Two level beams carry a sliding saddle. Their free ends must be tied together, and the far end of the saddle's ball screw needs support there.

Measure forward from the beams' back faces and up from midway between them. The beams are 20 mm thick, 50 mm high, centred at ±130. Each end has M6 threads 13 above and below its centre and a 6 mm dowel between, all 10 mm forward. The screw's axis is 25 forward and 68 up; its end carries a 6001 bearing (28 × 8) that must slide as the screw warms. Thrust is taken elsewhere.

Guide blocks, 34 mm wide and 24.5 to 48 forward, run along the beams on 15 mm rails that nearly reach the ends. The rails' tops are 35 forward; the saddle's plate lies on the blocks, 48 to 58 forward, and ends level with them. Its ends are covered by the sides of the head's housing, 1.5 mm thick, and from 139 below the middle downward by 4 mm gussets. Stop them with two 20 mm rubber buffers on M6 studs; the drive pushes with 1,080 N at peak. Thirty a year.

Spanning both beams takes a plate 310 mm high. I mill it from 6061 flat bar, 60 mm wide and 20 mm thick, in two set-ups. Two 6.02 mm holes slip over the dowels and fix the beams' distance; four M6 screws hold it.

The bearing slides in a plain bore of 28.02 mm right through the plate. With 20 mm of length for an 8 mm bearing, the screw can grow freely.

The buffers need care. On a plate 50 mm wide they would stand beside the rails, at ±111 and 36 mm forward: 1.5 mm clear of the rails, and in line with the blocks from front to back. Each would catch only 8 mm of its block's width. That is not enough to end the travel, and moving them further in would lose even that. The block's edge would pass 2 mm outside the buffer's axis, so half of the 1,080 N would press about 5 mm off centre: 540 N × 5.3 mm = 2.9 N m, which folds a 20 mm rubber buffer aside and lets the block run on to the plate. So the plate is 60 mm wide, with the buffers' threads 48 mm forward at ±125. There they stand 3 mm clear in front of the rails and 4 mm above the gusset, and block and saddle together bear on their whole face, at 1.7 N/mm²; the housing's side, flat on the saddle's end, only touches them 1.5 mm sooner.

The front corners are rounded by 12 mm. Apart from the bearing's bore the plate is symmetrical, and it is drawn upside down to the way it is mounted.

The model, in CadQuery:

```python
"""Beam end, with y = 0 against the ends of the beams. It is drawn upside down, and goes on turned over. The screw's bearing slides in its plain bore."""

import cadquery as cq


def grid(u, v, at=(0, 0)):
    """The points u to either side and v above and below a centre."""
    return [(at[0] + a, at[1] + b) for a in sorted({-u, u}) for b in sorted({-v, v})]


CLEAR = {3: 3.4, 4: 4.5, 5: 5.5, 6: 6.6, 8: 9, 10: 11, 12: 13.5}
LEAD_IN = 0.5
PRESS = 0.02
SMALL_BEARING = (12, 28, 8)
DOWEL = (6, 16)
BEAM = (20, 830, 50)
BEAM_Z = 130
END_BOLTS = [(10, side * BEAM_Z + dz) for side in (-1, 1) for dz in (-13, 13)]
END_DOWELS = grid(0, BEAM_Z, (10, 0))
END_T = 20
END_W = 60
CROSS_X = 25
CROSS_Z = 68
CROSS_BUFFER = (48, 125)  # in front of the rails, where blocks and saddle meet the buffers' whole face

screw_z = -CROSS_Z
h = BEAM_Z + BEAM[2] / 2

part = (
    cq.Workplane("XY")
    .box(END_W, END_T, 2 * h, centered=(False, False, True))
    .edges("|Y and >X")
    .fillet(12)
)

part = (
    part.copyWorkplane(cq.Workplane("XZ"))
    .pushPoints([(CROSS_X, screw_z)])
    .hole(SMALL_BEARING[1] + PRESS)
    .faces(">Y")
    .edges(cq.selectors.NearestToPointSelector((CROSS_X, END_T, screw_z)))
    .chamfer(LEAD_IN)
)

part = (
    part.copyWorkplane(cq.Workplane("XZ"))
    .pushPoints(END_BOLTS)
    .hole(CLEAR[6])
    .pushPoints(END_DOWELS)
    .hole(DOWEL[0] + PRESS)
    .pushPoints(grid(0, CROSS_BUFFER[1], (CROSS_BUFFER[0], 0)))
    .hole(6)
)

result = part
```
